A work lamp hangs under each end of a steel mudguard shelf, right beside the tyre, where branches would tear it off. Design what holds and shields it: 400 a year.

The lamp is 104 mm wide, 58 high and 48 deep, and weighs 0.32 kg. It has two M6 threads in its underside, 60 mm apart at half its depth, and its plug is at the back. It shines outward along the vehicle, and bumps reach 10 g.

Take the shelf's end edge as datum. The shelf's underside is flat over 145 mm of its width. The wheel's centre lies 317.5 mm in from that edge and 386 mm below the underside; the tyre's radius is 317.5 mm. Keep 40 mm clear of the tyre for mud. The plug must stay reachable, and water must not collect.

At 10 g the lamp pulls with only 31 N, so branches decide the shape. A U-shaped trough of 1.5 mm S235, laser cut and folded twice, covers the lamp's underside and both flanks, except for up to 6 mm at its front. Its upper edges are welded to the shelf.

Inside it is 111 mm wide, which leaves 3.5 mm beside the lamp, and at 72 mm high there is 12.5 mm above it. Two 6.6 mm holes in the floor take the lamp's screws from below.

The upper edges are 165 mm long for a good weld, but the floor is only 115 mm. The flanks slant back at the inner end, so the nearest corner stays 49 mm from the tyre. A floor as long as the upper edges would come within 32 mm. Both ends are open: light leaves by one, the plug is reached through the other, and water runs out. Tumbling takes off the burrs.

CAD program (CadQuery, mm):

```python
"""Lamp guard."""

import cadquery as cq

SHEET_T = 2
THIN_T = 1.5
GUARD_W = 114
GUARD_H = 72
GUARD_L = 165
GUARD_FOOT = 115
GUARD_SLANT = 14
LAMP_L = 48
LAMP_SCREW_X = 30
LAMP_IN = 8
SIDES = (1, -1)
CLEARANCE = {3: 3.4, 4: 4.5, 5: 5.5, 6: 6.6, 8: 9, 10: 11, 12: 13.5, 16: 16.5, 22: 22.5}


def make_lamp_guard():
    """y runs inward from the shelf's end edge; z = 0 is the underside of the trough's floor, 72 mm below the shelf's underside."""
    w = GUARD_W / 2
    side = [(0, GUARD_H), (GUARD_SLANT, 12), (GUARD_SLANT, 0), (GUARD_SLANT + GUARD_FOOT, 0), (GUARD_SLANT + GUARD_FOOT, 12), (GUARD_L, GUARD_H)]
    part = (
        cq.Workplane("YZ")
        .polyline(side)
        .close()
        .extrude(w, both=True)
        .edges("|Y and <Z")
        .fillet(2 * THIN_T)
    )
    # the trough's inside, open at the top and at both ends
    inside = (
        cq.Workplane("XY", origin=(0, 0, THIN_T))
        .box(GUARD_W - 2 * THIN_T, 3 * GUARD_L, GUARD_H, centered=(True, True, False))
        .edges("|Y and <Z")
        .fillet(THIN_T)
    )
    holes = (
        cq.Workplane("XY")
        .pushPoints([(s * LAMP_SCREW_X, LAMP_IN + LAMP_L / 2) for s in SIDES])
        .circle(CLEARANCE[6] / 2)
        .extrude(SHEET_T, both=True)
    )
    return part.cut(inside).cut(holes)


result = make_lamp_guard()
```
